Background: a reflective disc with a ragged edge sits at the centre of a measuring ball. Software finds the disc's middle from its outline, so something must give it a clean, round one.

Requirements:
- Show a bright circle 4.9 to 5.3 mm across, with black around it.
- Lie on a steel post with a flat top 9.1 mm across. The disc, 6.35 mm across, sits flush in a 6.7 mm pocket in the middle of that top.
- Seen from 50° off square, its thickness may shift the circle's apparent middle by no more than 0.012 mm across the line of sight.
- It is centred on the ball under a microscope when fitted, and must then stay put, yet be removable when the disc wears out.
- The shop's dies cut nothing thinner than about 0.1 mm. Yearly need: 400, plus spares.

Thickness comes first. From a slant, the near edge hides a strip of the disc, and the circle's middle shifts by half the thickness times the sine of the angle. At 0.025 mm that is 0.0125 × sin 50° = 0.0096 mm; a 0.1 mm sheet would give 0.038 and fail.

So it is a flat ring of matt black, self-adhesive polyester tape, 0.025 mm thick with its adhesive. That is too thin for the dies, so it is laser-cut on its liner. Only the opening's roundness counts: the laser cuts it to size in one unbroken pass, and each is looked at under the microscope before it is fitted, any ragged or oval one being thrown out. A reamer would tear so thin a film and drag its adhesive over the edge.

The opening is 5.08 mm, which covers the disc's ragged rim by 0.63 mm. The outside is 9 mm: it sticks to 1.15 mm of bare steel around the pocket and leaves 0.05 mm a side on the flat for centring. It peels off for renewal.

The part in CadQuery (millimetres):

```python
"""Mask. A flat ring whose opening defines the dot. Origin in the middle of the adhesive side."""

import cadquery as cq

DOT_D = 5.08  # .200 inch
MASK_D = 9
MASK_T = 0.025  # .001 inch with its adhesive

mask = cq.Workplane("XY").circle(MASK_D / 2).circle(DOT_D / 2).extrude(MASK_T)

result = mask
```
